Outer cover for an 8 inch hub-motor wheel. Zero is the hub's face, plus is outward; sizes in mm.

The hub is 138 across with a 114 bore and six M4 tapped holes on a 125 circle; its O-ring lies at the bore's edge. Round the hub, the side of the rubber tyre is flush with its face. Your cover centres the wheel on a 37 x 9 ball bearing at -14 to -5. The bearing's outer ring turns under up to 1.4 kN radial and 0.4 kN axial load, and nothing may touch its inner ring. A magnet cup, 28 across and 8.3 long, is pressed in with its floor at 6.8.

The fixed stator stays close: below -6 you have a 45 hollow round the axis, and outside that the coils reach -1.3, up to 49 from the axis. They can get as hot as 130 °C. Screw heads mustn't stand proud. The wheel gets hosed down. 5,000 a year.

The bearing sits inside the stator, so the cover needs a long boss: 43 mm across, reaching 14 mm below the hub's face, 1 mm clear of the hollow at its end and, with the draft, 0.8 mm at the hollow's mouth. The magnet cup lies behind the bearing and, under a 3 mm roof, needs 9.8 mm of height. The middle goes out to 15 mm, so that the ribs can be 8.7 mm deep at the boss, which makes the cover a flat-topped dome.

That shape suits die casting in A380, with a 3.5 mm roof and drafted walls. Six 3 mm ribs brace the boss and stop 4.1 mm short of the coils.

Spigot and bearing pocket are turned in one chucking, so that the rotor runs true. The pocket is 0.018 mm a side under the bearing's size, because a loose outer ring would creep under the load. Warm aluminium grows away from the steel ring, by 0.00036 mm a degree on 37 mm, so the 0.036 mm of squeeze is gone near 120 °C, and sooner with a ring at the small end of its tolerance. The coils get hotter than that, so the ring is shrunk into the warmed cover with retaining compound for 175 °C. Its floor bears on the ring's outer 2 mm only. The six holes are countersunk in a 3.8 mm edge.

The model, in FreeCAD:

```python
"""W4 front cover."""

import math
import FreeCAD as App
import Part
from FreeCAD import Vector

SLIP = 0.04  # play of a spigot, a side
LEAD_IN = 0.5
DRAFT = 1.5  # degrees, die castings
CAST_R = 1.5  # inside corners of castings
SPIGOT_L, SPIGOT_T = 3.5, 2.5
RING_STOP = 0.5
M4_CLEAR, M4_SINK = 4.5, 9.2

# medium motor
STATOR_R, RING_R = 51.5, 57.5
STACK, BEARING = 26, 5

# deep groove ball bearing 61904-2RS, 20 x 37 x 9
OUTER, TIGHT, WIDTH = 37, 0.018, 9
WALL, BOSS_R = 3.5, 21.5

SHOULDER_W, RELIEF = 2, 1  # a pocket's floor bears on the outer ring only
CUP_R, CUP_FLOOR = 14, 11.3  # floor: beyond the axle's end

# W4
SHIFT, FACE, SCREWS = 8, 27, 6
R, SCREW_R, HEAD = 71, 62.5, 3.8

Z_AXIS = Vector(0, 0, 1)


def outline(points):
    """A closed outline in the XZ plane; a third number rounds that corner."""
    corners = [Vector(p[0], 0, p[1]) for p in points]
    bends = []  # start, middle and end of each corner
    for i, p in enumerate(points):
        corner = corners[i]
        if len(p) < 3:
            bends.append((corner, None, corner))
            continue
        radius = p[2]
        back = (corners[i - 1] - corner).normalize()
        ahead = (corners[(i + 1) % len(corners)] - corner).normalize()
        half = back.getAngle(ahead) / 2
        reach = radius / math.tan(half)
        middle = corner + (back + ahead).normalize() * (radius / math.sin(half) - radius)
        bends.append((corner + back * reach, middle, corner + ahead * reach))
    edges = []
    for i, (start, middle, end) in enumerate(bends):
        edges.append(Part.LineSegment(bends[i - 1][2], start).toShape())
        if middle is not None:
            edges.append(Part.Arc(start, middle, end).toShape())
    return Part.Face(Part.Wire(edges))


def round_about(shape, count, start=0):
    return [shape.rotated(Vector(0, 0, 0), Z_AXIS, start + 360 * k / count) for k in range(count)]


def rib(thickness, side):
    """A radial rib along +x with the given side view, thinner toward its crest."""
    low, high = min(z for _, z in side), max(z for _, z in side)
    slope = math.tan(math.radians(2 * DRAFT))
    root_half = thickness / 2 + 0.2
    crest_half = root_half - (high - low) * slope
    plate = outline(side).translated(Vector(0, -thickness, 0)).extrude(Vector(0, 2 * thickness, 0))
    taper = Part.Face(Part.makePolygon([
        Vector(0, -crest_half, low), Vector(0, crest_half, low),
        Vector(0, root_half, high), Vector(0, -root_half, high),
        Vector(0, -crest_half, low),
    ])).extrude(Vector(100, 0, 0))
    return plate.common(taper)


def stepped(steps, start):
    """The turned line of such steps, each with a lead-in."""
    line = []
    for r, floor in steps:
        line += [(r + 0.3, start), (r, start + 0.3), (r, floor)]
        start = floor
    return line


mouth, top = BEARING + SHIFT - FACE, 15
roof = top - WALL
foot = max(mouth + 4, STACK / 2 + SHIFT - FACE + 8)
spigot = RING_R - RING_STOP

# The steps of a bearing boss, as (radius, floor), from its mouth
floor = mouth + WIDTH
steps = [
    (OUTER / 2 - TIGHT, floor),
    (OUTER / 2 - SHOULDER_W, floor + RELIEF),
    (CUP_R, floor + 0.5 + CUP_FLOOR),
]

# The cored room behind the shield cup, which keeps the wall even
cup_floor = steps[-1][1]
cup_roof = max(top - 3, cup_floor + 0.9)
crown = [(CUP_R - 1.5, cup_floor), (CUP_R - 1.8, cup_roof, 0.6), (0, cup_roof), (0, top)]

# Section of a cover: joint and pocket are turned in one chucking, the rest is cast
outside = [(50.5, top, 2), (56.5, HEAD, 2), (R - LEAD_IN, HEAD)]
edge = [(R, HEAD - LEAD_IN), (R, 0)]
joint = [
    (spigot - SLIP, 0),
    (spigot - SLIP, LEAD_IN - SPIGOT_L),
    (spigot - SLIP - LEAD_IN, -SPIGOT_L),
]
hollow = [
    (spigot - SPIGOT_T, -SPIGOT_L),
    (54, roof - 10, 2),
    (48.3, roof, 2),
    (BOSS_R + (roof - mouth) * math.tan(math.radians(DRAFT)), roof, CAST_R),
    (BOSS_R, mouth),
]
section = outline(stepped(steps, mouth) + crown + outside + edge + joint + hollow)
part = section.revolve(Vector(0, 0, 0), Z_AXIS, 360)
part.rotate(Vector(0, 0, 0), Z_AXIS, 30)  # the seam runs under a rib

# Gussets round the bearing boss
gusset = rib(3, [(BOSS_R - 1, roof + 1), (BOSS_R - 1, foot), (STATOR_R - 13, roof + 1)])
part = part.fuse(round_about(gusset, 6, 30)).removeSplitter()

# Countersunk screws
hole = Part.makeCylinder(M4_CLEAR / 2, HEAD + 1, Vector(SCREW_R, 0, -1))
sink = Part.makeCone(0, M4_SINK / 2, M4_SINK / 2, Vector(SCREW_R, 0, HEAD - M4_SINK / 2))
part = part.cut(round_about(hole.fuse(sink), SCREWS))

result = part
Part.show(result)
```
